Two taper roller bearings, mounted back to back, carry a robot's forearm, and this piece sets their preload. It fills the space between the end face of a reducer's output, 76 mm across, and the inner ring of the rear bearing, which has a 65 mm bore and a face about 74 mm across; both turn together with the 65 mm shaft that passes through. Nominally the space is 2 mm, but it varies with each set of castings and bearings and is measured at assembly. The thickness must then be right within 0.01 mm under an axial force of up to 10 kN, in grease. There are 300 sets a year.

No fixed thickness can give 0.01 mm on a stack that varies, so the ring is made too thick and ground to each measurement. Hard spring steel keeps its thickness: 10 kN over the ring's contact with the bearing is only about 11 MPa. The blank is laser cut, with 0.5 mm of stock over the nominal 2 mm, and ground on both faces so that they are flat and parallel.

The bore is 65.4 mm, 0.2 mm clear of the shaft all round, so the ring slips on without binding and the faces alone locate it. The outside is 75 mm: it covers the bearing's inner ring and stays within the reducer's output.

The model, in FreeCAD:

```python
"""R shim. Between the reducer's output and the rear cone: sets the preload of both R bearings"""

import FreeCAD as App
import Part
from FreeCAD import Vector

BEARINGS = {"R rear bearing": (65, 90, 17)}
R_UNIT = {"flange": 9, "out_z": 21, "out": 76}  # size 25
R_SEAT_X = 185
R_REAR_X = 199
R_OUT_X = R_SEAT_X - R_UNIT["flange"] + R_UNIT["out_z"]

thickness = R_REAR_X - R_OUT_X
shim = Part.makeCylinder(R_UNIT["out"] / 2 - 0.5, thickness)
hole = Part.makeCylinder(BEARINGS["R rear bearing"][0] / 2 + 0.2, thickness + 2, Vector(0, 0, -1))
shim = shim.cut(hole)

result = shim
Part.show(result)
```
